Where a cable leaves its chain for the motor on a scanner's bridge, it must be gripped so that pulls don't reach the motor; 40 brackets a year do this. With the datum on the carriage's outer face, at the underside of the motor mount and 3 mm in front of the motor's axis, there are M4 threads 22.5 mm down and 18 mm to either side, and the M12 gland belongs 90 mm out, 19.5 mm down and 13 mm to the rear. The chain's end lies in between, from 17 to 45 mm out and with its top 31.5 mm down, and the whole bridge moves at up to 80 mm/s.

The bracket has to reach over the chain and under the motor, so I fold it as a U lying with its open side down. The inner leg screws to the carriage, the back bridges the chain 2.5 mm below the motor mount, and the outer leg holds the gland. Between the legs the chain's end stays free.

It is 5052-H32 sheet, 4 mm thick and 50 mm wide, with 30 mm legs. The inside radius is one thickness, 4 mm; handbooks advise about one and a half for this temper, so a trial bend is checked for cracks.

The 12.5 mm gland hole starts less than 3 mm from the bend and would be pulled out of round if cut in the flat. So the blank is laser cut and folded twice first, and the gland hole and the two 4.5 mm screw holes are drilled afterwards in a jig.

The outer leg's two lower corners sweep past 90 mm out from the carriage, where square ones can cut a hand. So they are rounded to 5 mm in the blank, and all edges are deburred after drilling.

The part in FreeCAD (millimetres):

```python
"""Gland bracket. The origin is on top of its back, 2.5 mm below the brief's datum; X points outward, Y to the rear."""

import FreeCAD as App
import Part
from FreeCAD import Vector

GLAND_BRACKET = (90, 50, 30, 4)
GLAND_BRACKET_BOLTS = [(-36 / 2, -20), (36 / 2, -20)]
GLAND_SEAT = (13, -17)
CORNER = 5  # radius of the outer leg's lower corners; all edges are deburred

reach, length, leg, sheet = GLAND_BRACKET


def bend_edges(box):
    top = box.BoundBox.ZMax
    return [
        e for e in box.Edges
        if abs(e.CenterOfMass.z - top) < 0.01 and abs(e.CenterOfMass.y) < 0.01
    ]


# Sheet folded to a U, its back on top
inside = Part.makeBox(
    reach - 2 * sheet, length, leg - sheet, Vector(sheet, -length / 2, -leg)
)
inside = inside.makeFillet(sheet, bend_edges(inside))
bracket = Part.makeBox(reach, length, leg, Vector(0, -length / 2, -leg))
bracket = bracket.makeFillet(2 * sheet, bend_edges(bracket)).cut(inside)

corners = [
    e for e in bracket.Edges
    if e.CenterOfMass.x > reach - sheet  # of the outer leg only
    and abs(e.CenterOfMass.y) > length / 2 - 0.01
    and e.CenterOfMass.z < -leg + 0.01
]
bracket = bracket.makeFillet(CORNER, corners)

bolt_holes = [
    Part.makeCylinder(4.5 / 2, sheet, Vector(0, y, z), Vector(1, 0, 0))
    for y, z in GLAND_BRACKET_BOLTS
]
gland_hole = Part.makeCylinder(
    12.5 / 2, sheet, Vector(reach, *GLAND_SEAT), Vector(-1, 0, 0)
)

result = bracket.cut(bolt_holes).cut(gland_hole)
Part.show(result)
```
